Two of a quadcopter's four rotors turn anticlockwise seen from above, and each needs a propeller giving 7.5 N at 6,000 rpm from a motor with 0.11 N m. If the speed limit fails, thrust can reach 14 N. Neighbouring rotor axes are 409 mm apart, and tips must stay at least 75 mm clear of each other. The propeller sits on a flat washer 12 mm across, round an M5 stem, and is clamped from above by a nut 12.5 mm across; the stem leaves 8 mm for it between the two. It flies in dry weather over grass, where tips get knocked. 3,000 are needed a year.

The motor offers 69 W at 6,000 rpm. Lifting 7.5 N takes 49 W in ideal air with a 305 mm disc and 58 W with a 254 mm one, so I choose 305 mm, which still leaves 104 mm between tips. The pitch is 4.5 inches: the blade angle falls from 13.5° at half radius to 7° at the tip.

It is moulded in PA6-GF30, stiff enough for long blades and tough against grass. Thickness runs from 4.4 mm at the root to 1.15 mm at the tip, and the edges are 0.8 mm, as thin as the mould fills reliably. The widest chord, 24.8 mm, is at half radius.

The blades rise 2.5° outward, so centrifugal pull more than offsets the lift's bending: at 6,000 rpm it gives about 0.7 N m at a blade's root against the lift's 0.4 N m. The 0.3 N m left over flattens the blades a little, and is less than a flat propeller would bear. The hub is 13.6 mm across and 8 mm high, covers both clamping faces, and has a 5.1 mm bore for the stem. Its sides are drafted both ways from the blades.

The model, in build123d:

```python
"""Propeller CCW."""

from math import radians, tan
from build123d import *

BASE = (Align.CENTER, Align.CENTER, Align.MIN)
HUB_D = 13.6
HUB_H = 8
HUB_BORE = 5.1
PROP_R, BLADE_Z, CONING = 152.4, 3.8, 2.5  # 12 x 4.5 inch
BLADE = ((4.5, 4.6, -4.6, 18, 4.4), (16, 7, -4.2, 25, 4.2), (32, 10, -5, 26, 3.4), (52, 12.8, -8.5, 19.5, 2.6), (76, 14, -10.8, 13.5, 2.2),
         (100, 12.8, -10.4, 10.5, 1.9), (124, 10, -8.4, 8.5, 1.6), (140, 7.4, -6.2, 7.5, 1.35), (PROP_R, 5, -4.4, 7, 1.15))
BLADE_EDGE, BLADE_CAMBER = 0.8, 0.035  # edges as thick as the mould fills


def drafted(face, height, angle=1.0):
    """A wall that rises or hangs from a face on z = 0, and narrows away from it."""
    wall = Solid.extrude(face, (0, 0, height))
    sides = [f for f in wall.faces() if abs(f.normal_at().Z) < 0.5]
    return wall.draft(sides, Plane.XY, angle if height > 0 else -angle)


def blade_line(station, hand, lift=0.0, fullness=0.0):
    """Five points along a blade section from its trailing to its leading edge: the camber line, or a face on either side of it."""
    r, lead, trail, angle, thick = station
    chord, points = lead - trail, []
    for f, swell in ((0, 0), (0.3, 0.55), (0.62, 0.98), (0.86, 0.8), (1, 0)):
        y = trail + f * chord
        z = BLADE_Z + (r - BLADE[0][0]) * tan(radians(CONING)) + (y - (lead + trail) / 2) * tan(radians(angle)) + 4 * f * (1 - f) * BLADE_CAMBER * chord
        points.append((r, hand * y, z + lift + fullness * swell * (thick - BLADE_EDGE) / 2))
    return points


hand = 1

sections = []
for station in BLADE:
    back, face = blade_line(station, hand, BLADE_EDGE / 2, 1), blade_line(station, hand, -BLADE_EDGE / 2, -1)
    with BuildLine() as section:
        Spline(*back)
        Line(back[-1], face[-1])
        Spline(*face[::-1])
        Line(face[0], back[0])
    sections.append(Face(section.wire()))
with BuildPart() as propeller:
    blade = loft(sections)
    add(blade.rotate(Axis.Z, 180))
    hub = Face(Wire.make_circle(HUB_D / 2))
    with Locations((0, 0, BLADE_Z)):
        add([drafted(hub, HUB_H - BLADE_Z), drafted(hub, -BLADE_Z)])
    Cylinder(HUB_BORE / 2, HUB_H, align=BASE, mode=Mode.SUBTRACT)

result = propeller.part
```
